This plate presses a wet cloth to the floor behind a robot vacuum, and the owner pulls it off and pushes it back by hand. Measured from the robot's centre and the floor, with y to the rear, the robot's underside is at z = 10 out to a radius of 126 mm and climbs from there to z = 17.8 at 161 mm, and the plan may reach a radius of 177 mm. The cloth is 3 mm thick, about 282 mm wide, and should be squeezed by 0.5 mm. Four nozzles, 3 mm across, drip from z = 7.5 at (±33.7, 146.2) and (±83.9, 124.4), out of pads whose underside is at z = 10.8. The cover of the water channels, to which the pads belong, hangs as low, between radii of 138 and 156 mm and within 42° of the tail on either side. Rubber bushes with 4.4 mm bores, 6 mm long, start at z = 15 at (±114.1, 112.1); above each, a 5.6 mm hole goes on to z = 22.5. A roller's housing, 29 by 12.4 mm, hangs down to z = 5 at (0, 131), and the roller in it to z = 2.8. Fingers pull the water tank out by ribs under the tail, within 19 mm of the middle and from y = 158 to 168, which must stay free. A snagged cloth can pull with 26 N. 60,000 are needed a year.

Even wiping needs even pressure, so the underside is one flat face at z = 2.5, which squeezes the 3 mm cloth by 0.5 mm. Twelve recesses, 13.4 mm across and 1 mm deep, sink the hook and loop coins flush, so that they don't press through.

Above it, the ABS plate is a shallow tray with a 3.5 mm floor and a raised edge. Water must not collect there, so each nozzle drips into a hole about 7 mm wide, and a collar round the hole rises to 0.1 mm under the nozzle's pad. The drops fall straight onto the cloth.

Two 5 mm pegs push into the 4.4 mm rubber bushes and hold by that squeeze, with no latch to clog. A 26 N snag gives each peg 13 N × 3 mm = 39 N mm, about 3 MPa. The peg's bosses are hollow from below to keep their walls even. An opening in the middle clears the roller's housing. Every feature is vertical, so the mould pulls straight.

The part in build123d (millimetres):

```python
"""Mop plate. Its flat underside presses the whole cloth; the drops fall straight through it from the tank's nozzles."""

import math
from build123d import *

DRAFT = 1
SIDES = (1, -1)  # left, right
FLOOR = 10
TAIL_AT = (131, 6.8)
TAIL_ROLLER = (8, 20)
CHANNEL_RS = (142, 146, 150)
OUTLET_ANGLES = (13, 34)
CHANNEL_Z = (10.8, 12.3)
DRIP_D = 7
MOP = [(0, 116), (106, 112, 5), (111, 101.5, 5), (150, 101.5), (150, 190), (35, 190), (24, 152, 7), (0, 152)]
MOP_R = 176.5
MOP_TIP_R = 3.5
MOP_Z = 2.5
MOP_EAR = ((104, 139), (87.5, 106))
MOP_PEG_R, MOP_PEG_ANGLE, MOP_PEG_D, MOP_SEAT, MOP_BUSH, MOP_T = 160, 45.5, 5, 15, (4.4, 8, 6), 3.5
COIN, COINS_AT = (13, 1), [(25, 125), (61, 123), (99, 122), (126, 110.5), (45, 159), (86, 142)]  # hook and loop, sunk flush in the plate
CUT = Mode.SUBTRACT


def sin(angle):
    return math.sin(math.radians(angle))


def cos(angle):
    return math.cos(math.radians(angle))


def tan(angle):
    return math.tan(math.radians(angle))


def polar(r, angle, about=(0, 0)):
    return about[0] + r * cos(angle), about[1] + r * sin(angle)


def astern(r, angle):
    """A place at that angle from the tail, toward the left."""
    return polar(r, 90 - angle)


def both(*places):
    """Each place, and its mirror image on the right side."""
    return [(side * p[0], *p[1:]) for p in places for side in SIDES]


def mirrored(points):
    """The left half of an outline, closed by its mirror image."""
    return [*points, *[(-p[0], *p[1:]) for p in reversed(points) if p[0]]]


MOP_PEG, OUTLETS = astern(MOP_PEG_R, MOP_PEG_ANGLE), both(*[astern(CHANNEL_RS[2], a) for a in OUTLET_ANGLES])


def outline(points):
    """A polygon; a third number rounds that corner."""
    with BuildSketch() as shape:
        Polygon(*[p[:2] for p in points], align=None)
        for p in points:
            if len(p) > 2 and p[2]:
                fillet(shape.vertices().sort_by_distance((p[0], p[1], 0))[0], p[2])
    return shape.sketch


def rectangle(x, y, r=0):
    """x and y are (from, to), or one number for half of a centred width."""
    (x0, x1), (y0, y1) = (v if isinstance(v, tuple) else (-v, v) for v in (x, y))
    return outline([(x0, y0, r), (x1, y0, r), (x1, y1, r), (x0, y1, r)])


def disc(r, at=(0, 0)):
    with BuildSketch() as shape, Locations(at):
        Circle(r)
    return shape.sketch


def prism(sketch, span, taper=DRAFT, mode=Mode.ADD, on=Plane.XY):
    """Draws a sketch out over span = (from, to). It has its sizes at the start and narrows by taper; a negative taper widens it."""
    way, solids = math.copysign(1, span[1] - span[0]), []
    for face in sketch.faces():
        solid = Solid.extrude(Pos(0, 0, span[0]) * face, (0, 0, span[1] - span[0]))
        if taper:
            flanks = [f for f in solid.faces() if f.bounding_box().size.Z > 1e-3]
            solid = solid.draft(flanks, Plane((0, 0, span[0]), z_dir=(0, 0, way)), taper)
        solids.append(on.location * solid)
    add(solids, mode=mode)


def slab(x, y, span, taper=DRAFT, mode=Mode.ADD, r=0, on=Plane.XY):
    prism(rectangle(x, y, r), span, taper, mode, on)


def turned(profile, mode=Mode.ADD, arc=360, about=0, at=((0, 0),), on=Plane.XY):
    """Revolves a profile of (radius, height) at each place; an arc is centred on the direction about."""
    solid = Rot(0, 0, about - arc / 2 if arc < 360 else about) * Solid.revolve(Plane.XZ * outline(profile).face(), arc, Axis.Z)
    add([on.location * Pos(*p) * solid for p in at], mode=mode)


def posts(places, d, span, taper=DRAFT, mode=Mode.ADD, lead=0, on=Plane.XY):
    """Round bosses, pins or holes, d across at the start of span. lead: a chamfer at the tip."""
    start, end = span
    way, r = math.copysign(1, end - start), d / 2
    far = r - abs(end - start) * tan(taper)
    side = [(r, start), (far, end)]
    if lead:
        side = [(r, start), (far, end - way * lead), (far - lead, end)]
    turned([(0, start), *side, (0, end)], mode, at=places, on=on)


def mop_plan(inset=0):
    with BuildSketch() as plan:
        add(outline(mirrored(MOP)) & disc(MOP_R))
        fillet([v for v in plan.vertices() if math.hypot(v.X, v.Y) > MOP_R - 0.1], MOP_TIP_R)
        if inset:
            offset(amount=-inset, kind=Kind.INTERSECTION)
    return plan.sketch


top, floor = FLOOR - 0.6, MOP_Z + MOP_T
(x0, x1), (y0, y1) = MOP_EAR
with BuildPart() as plate:
    prism(mop_plan(1), (top, MOP_Z), 3)
    with Locations(*both(((x0 + x1) / 2, 0))):
        for end in (top + 2, MOP_Z + 3.5):
            slab((x1 - x0) / 2, (y0, y1), (top, end), 3, r=1.5)
        slab((x1 - x0) / 2 - 1.8, (y0 + 1.8, y1 - 1.8), (top + 3, floor + 2.5), 3, CUT, r=1)
    prism(mop_plan(3) & rectangle(200, (y1 + 0.2, 200)), (top + 1, floor), 3, CUT)
    slab(TAIL_ROLLER[1] / 2 + 5.2, (TAIL_AT[0] - 6.9, TAIL_AT[0] + 6.9), (MOP_Z - 1, top), -DRAFT, CUT, r=2)
    posts(both(MOP_PEG), MOP_BUSH[1] + 2.4, (MOP_Z + 1, MOP_SEAT))
    posts(both(MOP_PEG), MOP_PEG_D, (MOP_SEAT - 1, MOP_SEAT + 7), 0, lead=0.8)
    posts(both(MOP_PEG), MOP_BUSH[1] - 2, (MOP_Z - 1, MOP_SEAT - 2.5), DRAFT, CUT)
    posts(OUTLETS, DRIP_D + 3, (floor - 1, CHANNEL_Z[0] - 0.1))  # collars keep the drops out of the tray
    posts(OUTLETS, DRIP_D, (MOP_Z - 1, CHANNEL_Z[0]), DRAFT, CUT)
    posts(both(*COINS_AT), COIN[0] + 0.4, (MOP_Z - 0.1, MOP_Z + COIN[1]), 3, CUT)

result = plate.part
```
